- Mounting plate for the spray gear under a drone's plastic tank. The tank's floor slopes by 10°, and the plate hangs parallel to it.
- Positions are along the floor, from the tank's centre, +y to the rear.
- M4 threads in the floor: (±62, -18) and (±42, 104), scattering by 1%. Washers, 15 mm across and 2 mm thick, hold the plate off the floor.
- Units are fixed from below by M3 x 6 screws through 3 mm feet:
  - pump, 0.39 kg: (±30, 32) and (±30, 87)
  - flow meter: (-82, 72) and (-50, 72)
  - manifold: (-90, 130) and (-42, 130)
  - radar: (±38, -50)
  - junction box: (62, 36) and (62, 96)
- All units together weigh about 0.55 kg.
- Only 2 mm is free above the plate, so no nut fits there.
- Constant spray and washing. Yearly number: 500.

No nut fits above the plate, so the plate itself must hold the threads. That sets its thickness. At 3 mm an M3 thread has six turns, and a 6 mm screw through a 3 mm foot ends flush with the top, clear of the tank.

The blank is cut by laser from 6061-T6. Its twelve M3 holes are then drilled and tapped in a jig, and the plate is tumbled and anodised against the spray.

The outline follows the units instead of filling a rectangle. It narrows toward the radar at the front and steps out to the left for the flow meter and manifold. Four rounded windows remove metal between the fixing points, as 0.55 kg of gear needs little.

The four holes to the tank are 7.5 mm for M4 screws. Their 1.75 mm of play each way takes up the moulding's scatter, about 1.1 mm at most here, and a 15 mm washer on each side bridges the hole.

CAD program (build123d, mm):

```python
"""Pump plate."""

import math
from build123d import *

PLATE_T = 3
PUMP_PLATE_SCREWS = [(side * x, y) for x, y in ((62, -18), (42, 104)) for side in (1, -1)]  # along the floor
FLOAT_HOLE = 7.5  # for an M4 screw into the tank, whose sizes scatter by 1%
HOSE_X = (-78, -66, -54)
PUMP_Y = -18  # the head's face; it and the other units are placed along the tank's floor
PUMP_SCREWS = [(x, y) for x in (30, -30) for y in (50, 105)]
METER_Y = 72
MANIFOLD_Y = 130
RADAR_Y = -50
JUNCTION_AT = (62, 66)
JUNCTION = (26, 50, 24)
PITCH = {3: 0.5, 4: 0.7, 5: 0.8, 6: 1}


def plain_hole(at, along, d, depth, **more):
    return dict(at=tuple(at), along=tuple(along), d=d, depth=depth, **more)


def tapped_hole(at, along, size, length, blind=False):
    return plain_hole(at, along, size - PITCH[size], length + (3 if blind else 4) * PITCH[size], tap=size, tap_depth=length + (0 if blind else 2 * PITCH[size]))


def cutter(hole):
    """The room of one hole, with its point, thread and countersink."""
    r, depth = hole.get("ream", hole["d"]) / 2, hole["depth"]
    mouth = [(r, -1)]
    if "tap" in hole:
        mouth = [(hole["tap"] / 2, -1), (hole["tap"] / 2, hole["tap_depth"]), (r, hole["tap_depth"])]
    if "countersink" in hole:
        mouth = [(hole["countersink"] / 2 + 1, -1), (r, hole["countersink"] / 2 - r)]
    return Plane(hole["at"], z_dir=hole["along"]) * turned([(0, -1), *mouth, (r, depth), (0, depth + r / math.tan(math.radians(59)))])


def drill(holes):
    """Cuts the holes into the part in hand."""
    if holes:
        add([cutter(hole) for hole in holes], mode=Mode.SUBTRACT)


def turned(points, axis=Axis.Z):
    """A body of revolution through (radius, station) points, about Z or X."""
    with BuildPart() as body:
        with BuildSketch(Plane.XZ):
            Polygon(*(points if axis == Axis.Z else [(s, r) for r, s in points]), align=None)
        revolve(axis=axis)
    return body.part


JUNCTION_SPAN = JUNCTION[1] / 2 + 5
UNIT_SCREWS = [
    *[(x, PUMP_Y + y) for x, y in PUMP_SCREWS],
    *[(HOSE_X[1] + side * 16, METER_Y) for side in (1, -1)],
    *[(HOSE_X[1] + side * 24, MANIFOLD_Y) for side in (1, -1)],
    *[(side * 38, RADAR_Y) for side in (1, -1)],
    *[(JUNCTION_AT[0], JUNCTION_AT[1] + side * JUNCTION_SPAN) for side in (1, -1)],
]
PUMP_PLATE_HOLES = [tapped_hole((x, y, 0), (0, 0, 1), 3, PLATE_T) for x, y in UNIT_SCREWS]


def pump_plate_outline():
    with BuildSketch() as outline:
        Polygon((46, -76), (76, -30), (76, 114), (-30, 114), (-30, 142), (-98, 142), (-98, 50), (-76, 28), (-76, -30), (-46, -76), align=None)
        fillet(outline.vertices(), 6)
        for at, size in (((0, RADAR_Y), (52, 34)), ((0, -6), (92, 34)), ((0, 60), (42, 70)), ((-71, 102), (34, 30))):
            with Locations(at):
                RectangleRounded(*size, 8, mode=Mode.SUBTRACT)
        with Locations(*PUMP_PLATE_SCREWS):
            Circle(FLOAT_HOLE / 2, mode=Mode.SUBTRACT)
    return outline.sketch


outline = pump_plate_outline()
thickness = PLATE_T
holes = PUMP_PLATE_HOLES

with BuildPart() as plate:
    extrude(outline, amount=thickness)
    drill(holes)

result = plate.part
```
